- Ring that parts the 8.3 bar air store of a nailer from the return-air room below it, round the cylinder sleeve.
- Datum: the ledge it rests on in the housing, z 0.
- Housing: 77 mm bore above the ledge; below it the room is about 74 mm wide.
- Sleeve: 57 mm outside, with its own O-ring (2 mm cord) at z 4.5, and a shoulder of 59.6 mm at z 9.2. The ring goes on from below.
- Under the ring, a rubber band 2 mm thick and 9 mm wide lies in a 54 mm recess of the sleeve, centred at z -7. Air lifts it and must escape past both edges; the band must never leave its recess, which is 1.5 mm deep.
- Oiled air, 0 to 40 °C. 8,000 a year.

Air presses the ring down with 2,105 mm² × 0.83 MPa = 1.7 kN. On the narrow ledge that is about 6 MPa, which acetal bears, and it won't scratch the sleeve as it slides on.

The ring is 9 mm high and hollowed from below for even walls. Its outer O-ring groove is turned after moulding, since a mould seam across it would leak. The bore's upper edge has a 1.4 mm lead-in, because it meets the sleeve's O-ring first.

A skirt reaches 12 mm down round the band. Its inner radius of 29.9 mm lets the band lift by 0.9 mm, less than the recess's depth, so the band cannot climb out. A closed skirt would trap the air at the band's upper edge, so eight slots, 4 mm wide, let it out.

The part in OpenSCAD (millimetres):

```openscad
// Flange. Its slotted skirt cages the check band, which can't lift out of its recess. The O-ring's groove is turned, so no seam crosses it.

$fn = 192;
eps = 0.01;

SLEEVE_OD = 57;
CHECK_PORTS = 172;
FLANGE_OD = 77;
FLANGE_Z = 179;
FLANGE_H = 9;
FLANGE_LEAD = 1.4;

// Profile points, upward, of an O-ring groove in an outside face of radius r.
function groove(r, z, cord, depth = 0.8) = [
    [r, z - 0.68 * cord],
    [r - depth * cord, z - 0.68 * cord],
    [r - depth * cord, z + 0.68 * cord],
    [r, z + 0.68 * cord]
];

// Arc points that round the corner p, on the way from a to b, to radius r.
function fillet(a, p, b, r, steps = 16) =
    let (
        u = (a - p) / norm(a - p),
        v = (b - p) / norm(b - p),
        half = acos(u * v) / 2,
        c = p + (u + v) / norm(u + v) * r / sin(half),
        start = p + u * r / tan(half) - c,
        from = atan2(start[1], start[0]),
        sweep = -sign(cross(u, v)) * (180 - 2 * half)
    )
    [for (i = [0:steps]) c + r * [cos(from + sweep * i / steps), sin(from + sweep * i / steps)]];

SLEEVE_R = SLEEVE_OD / 2;
BAND_SEAT = SLEEVE_R - 1.5;
BAND_T = 2;
BAND_W = 9;
FLANGE_R = FLANGE_OD / 2 - 0.1;
FLANGE_GROOVE = groove(FLANGE_R, FLANGE_H / 2, 2, 0.75);
SKIRT_SLOTS = 8;  // let the air out past the lifted check band
SKIRT_SLOT_W = 4;
SKIRT_SLOT_TAPER = 1;

r = FLANGE_R;
bore = SLEEVE_R + 0.2;
cage = BAND_SEAT + BAND_T + 0.9;
skirt = CHECK_PORTS - BAND_W / 2 - 0.5 - FLANGE_Z;
recess = FLANGE_H - 2.8;

module flange() {
    skirt_foot = [cage + 1.9, skirt];
    recess_in = [cage + 2.2, recess];
    recess_out = [r - 4, recess];
    recess_mouth = [r - 3.8, 0];

    rotate_extrude()
        polygon([
            [bore + 0.1, 0], [cage, 0], [cage + 0.15, skirt], skirt_foot,
            each fillet(skirt_foot, recess_in, recess_out, 0.8),
            each fillet(recess_in, recess_out, recess_mouth, 0.8),
            recess_mouth, [r - 0.04, 0],
            each FLANGE_GROOVE,
            [r - 0.04, FLANGE_H], [bore + 0.5, FLANGE_H], [bore, FLANGE_H - FLANGE_LEAD]
        ]);
}

// Slots hang from z = 0 and widen towards the skirt's open end, where they measure 3.7 x SKIRT_SLOT_W.
module slots() {
    h = -skirt + eps;
    top = [3.7, SKIRT_SLOT_W] + 2 * skirt * tan(SKIRT_SLOT_TAPER) * [1, 1];
    bottom = top + 2 * h * tan(SKIRT_SLOT_TAPER) * [1, 1];

    for (i = [0:SKIRT_SLOTS - 1])
        rotate(i * 360 / SKIRT_SLOTS)
            translate([cage + 1.15, 0, 0])
                mirror([0, 0, 1])
                    linear_extrude(height = h, scale = [bottom[0] / top[0], bottom[1] / top[1]])
                        square(top, center = true);
}

difference() {
    flange();
    slots();
}
```
